When a truck shifts its load sideways, the lower bar of the fork frame slides across two pads on a steel push plate. Design the pad.

The pads sit 160 mm left and right of centre. Together they take 50 kN, and with the load shifted by 60 mm one of them takes 34 kN. Speed is up to 50 mm/s over ±60 mm, many times an hour, in mineral dust.

The bar's flat steel face is 104 mm high and lies 8 mm in front of the push plate, which is 25 mm thick and 116 mm high. Grease arrives through the push plate, from a nipple behind the pad's centre. Worn pads must be changed on site with hand tools, and no screw may ever touch the bar. 300 a year.

Slow, heavily loaded sliding in dust suits greased phosphor bronze, which also spares the steel bar. The pad is 90 × 70 mm and 8 mm thick, filling the gap to the bar. Less its groove and screw recesses it keeps about 5,500 mm², so 34 kN presses with 6 MPa.

Two countersunk M6 screws, 56 mm apart, hold it to the plate. The countersinks are 15.5 mm wide, larger than the heads need, so the heads lie 1 mm under the face. That is the wear allowance before a screw could touch.

Grease comes through a 6.6 mm hole in the centre into an upright groove, 54 × 8 mm and 1.5 mm deep. The groove lies across the sliding direction, so each stroke wipes grease over the face. It ends 8 mm short of the pad's edges, so the grease is not simply pushed out. The pad is milled from sheet.

The part in OpenSCAD (millimetres):

```openscad
// Slide pad.

$fn = 96;

CLEAR = 6.6;  // M6, ISO 273 medium
PAD = [90, 70, 8];
PAD_RADIUS = 6;
PAD_SCREWS = [[-28, 0], [28, 0]];
PAD_SINK = 15.5;
PAD_GROOVE = [54, 8, 1.5];  // length, width, depth
eps = 0.01;

module block(size, radius) {
    linear_extrude(size[2])
        offset(r = radius)
            square([size[0] - 2 * radius, size[1] - 2 * radius], center = true);
}

module bore(d, depth) {
    translate([0, 0, -eps])
        cylinder(d = d, h = depth + 2 * eps);
}

// 90 degree countersink, open at the top of the pad
module countersink_hole(d, sink, depth) {
    sink_depth = (sink - d) / 2;
    bore(d, depth);
    translate([0, 0, depth - sink_depth])
        cylinder(r1 = d / 2, r2 = sink / 2 + eps, h = sink_depth + eps);
}

module slot(length, width, depth) {
    linear_extrude(depth)
        hull()
            for (y = [-1, 1] * (length - width) / 2)
                translate([0, y])
                    circle(d = width);
}

difference() {
    block(PAD, PAD_RADIUS);

    for (p = PAD_SCREWS)
        translate(p)
            countersink_hole(CLEAR, PAD_SINK, PAD[2]);

    // grease groove, fed through the push plate
    translate([0, 0, PAD[2] - PAD_GROOVE[2]])
        slot(PAD_GROOVE[0], PAD_GROOVE[1], PAD_GROOVE[2] + eps);
    bore(CLEAR, PAD[2]);
}
```
